When a toy's motor reverses, this arm must carry a small gear from one mesh to another, with no actuator of its own.

Datum: the arm's pivot, a fixed 1.5 mm pin, with z along it from the case's inner wall. An 18-tooth gear turns on the same pin. Its end face is at z −1.9 and is solid out to 3.87 mm radius. When it turns, it must drag the arm along. A coil spring, 2.6 mm across, pushes the arm toward it with 0.4 N.

The carried gear has its centre 7.15 mm from the pin and a 2.35 mm blind bore from z −2.0 to −4.7. The case wall, z 0 to 1.4, has a curved slot on the same 7.15 mm radius, 2.45 mm wide, with its end centres 47° apart. The arm should travel 49° and stop there.

Stalled, the gear pushes sideways with 10 N, at the middle of its mesh, z −3.9. Greased, 100,000 a year.

Between the two meshes, friction on the turning gear's face is the only drive, so its radius should be large and known. Once the teeth catch, they draw the arm on to its stop. A ring 0.1 mm high, 5.6 to 7.4 mm across, rubs on the solid part of that face. At 0.4 N and friction of 0.1 it gives 0.4 × 0.1 × 3.25 mm = 0.13 N mm. The spring's end, rubbing at 1.2 mm radius, takes back at most 0.05, and the rest moves the light arm.

The arm is a 1.6 mm plate with an 8.4 mm disc round the pin. At 7.15 mm a single 2.2 mm stub goes through it. On one side it carries the gear, to z −4.5. On the other it runs in the case's slot, whose ends stop it after 49°.

The 10 N acts 2.1 mm from the plate, so the stub sees 10 × 2.1/1.05 mm³ = 20 MPa. Nylon takes that, and slides well on an acetal gear. It is injection moulded in one piece.

The part in build123d (millimetres):

```python
"""Swing arm. The drag spring presses its ring on the sun, which takes it along; once the teeth catch, they draw it on to its stop."""

import math
from build123d import *

INNER_WALL = 1.4  # the case's slotted wall
BORE_DRAFT = 0.6
PLAY = 0.2
MODULE = 0.5
PINION_SHIFT = 0.3
SUN_TEETH = 18
SWING_TEETH = 10
PIN_D = 1.5
LEFT_PLANE = (-5.2, -2.6)
ARM_PLANE = (-1.8, -0.2)
STUB_D = 2.2
ARM_DISC = 8.4
ARM_RING = (5.6, 7.4, 0.1)
SWING_PLANE = (LEFT_PLANE[0], ARM_PLANE[0] - PLAY)
SUBTRACT = Mode.SUBTRACT
ON_BASE = (Align.CENTER, Align.CENTER, Align.MIN)


def tan(degrees):
    return math.tan(math.radians(degrees))


def post(d, z0, z1, mode=Mode.ADD, draft=BORE_DRAFT):
    """A round boss or hole that is d across at z0 and narrows toward z1."""
    end = d - 2 * abs(z1 - z0) * tan(draft)
    lower, upper = (d, end) if z1 > z0 else (end, d)
    with Locations((0, 0, min(z0, z1))):
        if draft:
            Cone(lower / 2, upper / 2, abs(z1 - z0), align=ON_BASE, mode=mode)
        else:
            Cylinder(d / 2, abs(z1 - z0), align=ON_BASE, mode=mode)


def bore(d, z0, z1, lead=0.0):
    """A straight hole from z0 to z1, with a lead-in at z0."""
    post(d, z0, z1, SUBTRACT, 0)
    if lead:
        post(d + 2 * lead, z0, z0 + math.copysign(lead, z1 - z0), SUBTRACT, 45)


def shift_of(teeth):
    return PINION_SHIFT * (teeth <= SWING_TEETH)


def mesh(teeth, mate):
    """Centre distance; the backlash comes off the teeth."""
    return MODULE * ((teeth + mate) / 2 + shift_of(teeth) + shift_of(mate))


ARM_L = mesh(SUN_TEETH, SWING_TEETH)

inside, outside, height = ARM_RING
with BuildPart() as arm:
    with BuildSketch(Plane.XY.offset(ARM_PLANE[0])):
        Circle(ARM_DISC / 2)
        with Locations((ARM_L / 2, 0)):
            SlotCenterToCenter(ARM_L, 4.2)
    extrude(amount=ARM_PLANE[1] - ARM_PLANE[0])
    with BuildSketch(Plane.XY.offset(ARM_PLANE[0])):
        Circle(outside / 2)
        Circle(inside / 2, mode=SUBTRACT)
    extrude(amount=-height)
    with Locations((ARM_L, 0)):
        post(STUB_D, SWING_PLANE[0] + 0.7, INNER_WALL, draft=0)  # carries the gear, and runs in the case's slot
    bore(PIN_D + 0.1, ARM_PLANE[1], ARM_PLANE[0], 0.2)

result = arm.part
```
